The hand presses a corkscrew's arm here with up to 70 N, often wet, and when the arm folds down this piece lands on the tool's plated body. It covers a plated zinc tang that runs from 27 to 86 mm from the arm's pivot, narrows from 11.2 to about 4 mm, thins from 5.3 to 3.9 mm (0.7 degrees a face) and has three through slots, 8 x 3.5 mm, at 42, 54 and 66 mm; towards the pivot it meets the arm's blade on a concave arc of 28 mm radius, centred 56 mm along the arm and 14.5 mm to its outer side. The table is 93.8 mm below the pivot with the arm hanging, and 200,000 are needed a year.

Silicone stays grippy when wet and lands softly on plating. It is compression moulded straight onto the plated tang, and it flows through the three slots, so the two faces are joined through the metal and the grip can't slide off.

The faces follow the tang's 0.7 degree taper, which keeps 1.8 mm of silicone over each. The grip runs to 89.3 mm, 3.3 mm past the metal, so the tang's end is cushioned and still clears the table. Seen from the front it narrows from about 14 mm to under 7 mm with the tang.

Edges are rounded 1.6 mm for the palm. A low pad on the outer edge, 7 mm long, gives the thumb a mark. The inner edge has a 35 degree facet on each face. The end towards the pivot follows the blade's arc, so the mould can close on metal there.

CAD program (FreeCAD, mm):

```python
"""Grip."""

import math
import FreeCAD as App
import Part
from FreeCAD import Vector

die_draft = 1.5
cuff_at, cuff_r = (56, 14.5), 28  # the arc on which the grip meets the blade
tang_t, handle_taper = 6, 0.7  # tang and grip thin by this angle from their thickness at x = 0
tang_corners = [(27, -2.4), (86, -2.2, 1.5), (86, 1.8, 1.5), (58, 6.8, 150), (27, 8.8)]
key_places, key_l, key_w = [(42, 2.7), (54, 2.1), (66, 1.2)], 8, 3.5  # slots through which the grip is moulded
grip_corners = [(22, -4), (89.3, -3.8, 3), (89.3, 2.8, 3), (60, 8.4, 200), (32, 10.7, 20), (22, 9.3)]
grip_t, grip_edge_r = 9.6, 1.6  # thickness
bevel_y, bevel_angle = -1.9, 35  # a facet along the inner edge
pad_at, pad_l, pad_h, pad_w = (34.5, 10.1), 7, 1.4, 4  # a low thumb pad on the outer edge

origin, up = Vector(0, 0, 0), Vector(0, 0, 1)


def tan(degrees):
    return math.tan(math.radians(degrees))


def outline(corners, z, inset):
    """A wire at height z, inset from counterclockwise corners (x, y) or (x, y, radius)."""
    points = [Vector(c[0], c[1], z) for c in corners]
    inward = [up.cross((b - a).normalize()) for a, b in zip(points, points[1:] + points[:1])]
    bends = []
    for i, corner in enumerate(corners):
        n1, n2 = inward[i - 1], inward[i]
        diagonal = (n1 + n2) * (1 / (1 + n1.dot(n2)))
        if len(corner) == 3:
            centre = points[i] + diagonal * corner[2]
            r = corner[2] - inset
            middle = (n1 + n2).normalize()
            bends.append([centre - n1 * r, centre - middle * r, centre - n2 * r])
        else:
            bends.append([points[i] + diagonal * inset])
    edges = []
    for bend, following in zip(bends, bends[1:] + bends[:1]):
        if len(bend) == 3:
            edges.append(Part.Arc(*bend).toShape())
        edges.append(Part.LineSegment(bend[-1], following[0]).toShape())
    return Part.Wire(edges)


def handle_face(thickness):
    """The plane of the upper face of tang or grip."""
    return App.Placement(Vector(0, 0, thickness / 2), App.Rotation(up, Vector(tan(handle_taper), 0, 1)))


def space_above(plane):
    """A block on the plane, larger than the handle."""
    block = Part.makeBox(400, 400, 50, Vector(-200, -200, 0))
    block.Placement = plane
    return block


def make_half(corners, thickness, edge_r):
    """The upper half of tang or grip, drafted and with a rounded upper edge."""
    h = thickness / 2
    half = Part.makeLoft([outline(corners, 0, 0), outline(corners, h, h * tan(die_draft))], True, True)
    half = half.cut(space_above(handle_face(thickness)))
    top = max(half.Faces, key=lambda face: face.CenterOfMass.z)
    return half.makeFillet(edge_r, top.Edges)


def slot_outline(z, r):
    """A slot with end radius r around the origin, at height z."""
    x = (key_l - key_w) / 2
    return Part.Wire([
        Part.Arc(Vector(x, -r, z), Vector(x + r, 0, z), Vector(x, r, z)).toShape(),
        Part.LineSegment(Vector(x, r, z), Vector(-x, r, z)).toShape(),
        Part.Arc(Vector(-x, r, z), Vector(-x - r, 0, z), Vector(-x, -r, z)).toShape(),
        Part.LineSegment(Vector(-x, -r, z), Vector(x, -r, z)).toShape(),
    ])


def make_tang():
    """The blade's end inside the grip, with its slots."""
    h = tang_t / 2
    slot = Part.makeLoft(
        [slot_outline(0, key_w / 2), slot_outline(h, key_w / 2 + h * tan(2 * die_draft))], True, True
    )
    slot.rotate(origin, up, -3)
    half = make_half(tang_corners, tang_t, 0.6)
    for x, y in key_places:
        half = half.cut(slot.translated(Vector(x, y, 0)))
    return half.fuse(half.mirror(origin, up))


bevel_face = App.Placement(
    Vector(0, bevel_y, grip_t / 2),
    App.Rotation(up, Vector(tan(handle_taper), -tan(bevel_angle), 1)),
)

# upper half of the pad
pad_centre = Vector(pad_at[0], pad_at[1], 0)
pad_edge = Part.Ellipse(pad_centre, pad_l / 2, pad_h / 2).toShape()
pad_edge.rotate(pad_centre, up, -3)
pad = Part.Face(Part.Wire([pad_edge])).extrude(Vector(0, 0, pad_w / 2))

cuff_arc = Part.Arc(Vector(0, cuff_r, 0), Vector(-cuff_r, 0, 0), Vector(0, -cuff_r, 0)).toShape()
cuff_sides = Part.makePolygon([
    Vector(0, -cuff_r, 0),
    Vector(100, -cuff_r, 0),
    Vector(100, cuff_r, 0),
    Vector(0, cuff_r, 0),
])
cuff = Part.Face(Part.Wire([cuff_arc] + cuff_sides.Edges)).extrude(Vector(0, 0, 2 * grip_t))
cuff.translate(Vector(cuff_at[0], cuff_at[1], -grip_t))

half_grip = make_half(grip_corners, grip_t, grip_edge_r).cut(space_above(bevel_face)).fuse(pad)
grip = half_grip.fuse(half_grip.mirror(origin, up)).common(cuff).cut(make_tang()).removeSplitter()

result = grip
Part.show(result)
```
